Fieldbus units hang under a sheet cover beside a robot tool changer. Their plugs and leads need protection from spatter below. x runs outward from the changer's axis, y along the cover; heights are from the cover's foot.

- The cover has two upright tabs, from height 16 to its top. One has its outer face at x = 176, from y = 136 to 187; the other at x = 317, from y = 49 to 187. M4 screws enter at height 23: at y = 144 and 176 on the first, 76 and 117 on the second.
- Plugs need 40 mm below the fieldbus block, whose underside is at 7.5. The block runs out over the y = 49 end, between x = 189 and 249.
- A power distributor hangs beside the block at x = 250 to 314, y = 51 to 150, down to -10. Below height 16 its outer side slopes in, to x = 306 at the bottom. Its unused sockets reach down to -20.
- A junction box hangs at x = 152 to 188, y = 40 to 78, down to -8. Four sensor leads come to its underside from the y = 49 end.
- Two cables enter from the y = 187 end. Four thin leads enter from the inner side near y = 100, through a grommet for a 20 mm hole.
- Nothing below -60. 300 a year.

Spatter and damp suggest stainless steel, and 300 a year suggests laser cutting and bending. The tray carries only leads, so 1.5 mm sheet is enough.

It is one piece with five bends. The floor lies at -46, which leaves 52 mm under the fieldbus block for plugs and the turn of their leads. Two side walls rise from it, both leaning 15 degrees away from the changer, and a second bend in each sets the top upright. These upright bands lie flat on the outsides of the tabs, with two 4.8 mm holes each for the M4 screws.

The walls are cut to what passes them. The end wall is low where the fieldbus block runs out over it, clearing it by about 2.5 mm, and full height only at the outer corner. It starts at x = 190, which leaves the corner under the junction box open for the sensor leads. The inner wall drops to an 8 mm lip under the junction box. A 20 mm hole in the same wall takes the grommet. The far end has no wall, so the two cables enter freely.

The part in CadQuery (millimetres):

```python
"""Cover tray."""

import math
import cadquery as cq

UP = (0, 0, 1)
IN = (-1, 0, 0)
LEFT = (0, 1, 0)
RIGHT = (0, -1, 0)


def polar(radius, angle):
    return radius * math.cos(math.radians(angle)), radius * math.sin(math.radians(angle))


def tan(angle):
    return math.tan(math.radians(angle))


deck_x = (176, 317)
deck_y = (49, 187)
tray_screw_z = 23
clamp_screws, distributor_side_screws = ([(y, tray_screw_z) for y in row] for row in ((144, 176), (76, 117)))
tray_thick, tray_bottom, tray_top, tray_back, tray_gap = 1.5, -46, 33, 175, 0.5  # bottom and top are heights; back is the y where the floor ends
tray_bend, side_lean, side_long, end_lean, end_long = 2 * tray_thick, 15, 57, 7, 77
tray_lip, wall_start, end_start, corner_relief = 8, 80, 190, 1.5  # the junction box hangs over the lip
end_notch_x, end_notch_long = 301, 48  # the fieldbus block passes over the end wall
grommet_d, grommet_spot = 20, (100, 21)  # for the four leads from the inner side
(side_cos, side_sin), (end_cos, end_sin) = polar(1, side_lean), polar(1, end_lean)
tray_inner = deck_x[0] - tray_bend + (tray_bend + tray_thick) * side_cos - side_long * side_sin  # the floor's edges
tray_outer = deck_x[1] - tray_thick - side_long * side_sin
tray_front = deck_y[0] - tray_gap + tray_thick * end_cos - end_long * end_sin
wall_foot = tray_bottom + tray_bend
outer_knee = wall_foot + side_long * side_cos
inner_knee = outer_knee + (tray_bend + tray_thick) * side_sin
inner_bend_y, outer_bend_y, end_bend_x = (tray_front + 4, tray_back), (tray_front + corner_relief, tray_back), (end_start, tray_outer - corner_relief)
tray_floor = [(tray_inner, inner_bend_y[0]), (end_start - 6, tray_front), (end_bend_x[1], tray_front), (tray_outer, outer_bend_y[0]), (tray_outer, tray_back), (tray_inner, tray_back)]


def corner_y(z):
    """The outer wall covers the end wall's edge, and ends flush with its face."""
    return tray_front - tray_bend + (z - wall_foot) * tan(end_lean)


back_edge, corner_x, corner_knee = [(tray_back, 0), (deck_y[1], side_long - 2), (deck_y[1], side_long)], deck_x[1] - tray_gap, (outer_knee - wall_foot) / end_cos
inner_wall = [(inner_bend_y[0], 0), *back_edge, (wall_start, side_long), (wall_start, tray_lip, 4), (inner_bend_y[0], tray_lip, 3)]
outer_wall = [(outer_bend_y[0], 0), *back_edge, (corner_y(outer_knee), side_long), (corner_y(wall_foot), corner_relief), (outer_bend_y[0], corner_relief)]
inner_band = [(wall_start, 0), (deck_y[1], 0), (deck_y[1], tray_top - inner_knee, 2), (wall_start, tray_top - inner_knee, 2)]
outer_band = [(corner_y(outer_knee), 0), (deck_y[1], 0), (deck_y[1], tray_top - outer_knee, 2), (corner_y(tray_top), tray_top - outer_knee)]
end_wall = [(end_start, 0), (end_bend_x[1], 0), (end_bend_x[1], corner_relief), (corner_x - (corner_knee - corner_relief) * tan(side_lean), corner_relief),
            (corner_x, corner_knee), (corner_x, end_long), (end_notch_x + 3, end_long, 2), (end_notch_x - 3, end_notch_long, 4), (end_start, end_notch_long, 4)]
inner_holes, outer_holes = ([(4.8, (y, z - knee)) for y, z in screws] for screws, knee in ((clamp_screws, inner_knee), (distributor_side_screws, outer_knee)))
tray_roots = {
    "inner": cq.Plane((tray_inner, 0, tray_bottom), LEFT, UP),
    "outer": cq.Plane((tray_outer, 0, tray_bottom), RIGHT, UP),
    "end": cq.Plane((0, tray_front, tray_bottom), IN, UP),
}


def outline(points):
    """A polygon whose corners may carry a radius."""
    corners = [p[:2] for p in points]
    shape = cq.Sketch().polygon([*corners, corners[0]])
    for x, y, *radius in points:
        if radius:
            shape = shape.reset().vertices(cq.selectors.NearestToPointSelector((x, y, 0))).fillet(radius[0])
    return shape.reset()


def fold_height(angle, thick):
    return 2 * thick if angle > 0 else -thick


def folded(root, angle, thick):
    """The plane of a sheet's underside after a bend with an inside radius of one thickness; root has X along the bend and Y running on."""
    height = fold_height(angle, thick)
    turn = cq.Location((0, 0, 0), (1, 0, 0), angle)
    return cq.Plane(root.location * cq.Location((0, 0, height)) * turn * cq.Location((0, 0, -height)))


def flange(root, angle, thick, wall, holes=()):
    """A bend and the wall that follows it, and the wall's plane. wall: its outline, whose first two corners lie on the bend; holes: (diameter, centre)."""
    side = root.xDir.x + root.xDir.y
    wall = [(side * along, *rest) for along, *rest in wall]
    a, b = wall[0][0], wall[1][0]
    height, plane = fold_height(angle, thick), folded(root, angle, thick)
    ends = [(0, height), (1, height)] if angle > 0 else [(1, height), (0, height)]
    bend = (
        cq.Workplane(cq.Plane(root.origin, root.xDir, root.yDir * -1))
        .center((a + b) / 2, 0)
        .moveTo(0, thick / 2)
        .rect(abs(b - a), thick)
        .revolve(abs(angle), *ends)
    )
    sheet = bend.union(cq.Workplane(plane).placeSketch(outline(wall)).extrude(thick))
    for d, (along, up) in holes:
        sheet = sheet.cut(cq.Workplane(plane).moveTo(side * along, up).circle(d / 2).extrude(thick))
    return sheet, plane


def knee(wall):
    """The root of the band above a side wall."""
    return cq.Plane(wall.toWorldCoords((0, side_long, 0)), wall.xDir, wall.zDir)


tray = cq.Workplane("XY", origin=(0, 0, tray_bottom)).polyline(tray_floor).close().extrude(tray_thick)

sheet, wall = flange(tray_roots["inner"], 90 + side_lean, tray_thick, inner_wall, [(grommet_d, grommet_spot)])
band, _ = flange(knee(wall), -side_lean, tray_thick, inner_band, inner_holes)
tray = tray.union(sheet).union(band)

sheet, wall = flange(tray_roots["outer"], 90 - side_lean, tray_thick, outer_wall)
band, _ = flange(knee(wall), side_lean, tray_thick, outer_band, outer_holes)
tray = tray.union(sheet).union(band)

sheet, _ = flange(tray_roots["end"], 90 + end_lean, tray_thick, end_wall)
tray = tray.union(sheet)

result = tray
```
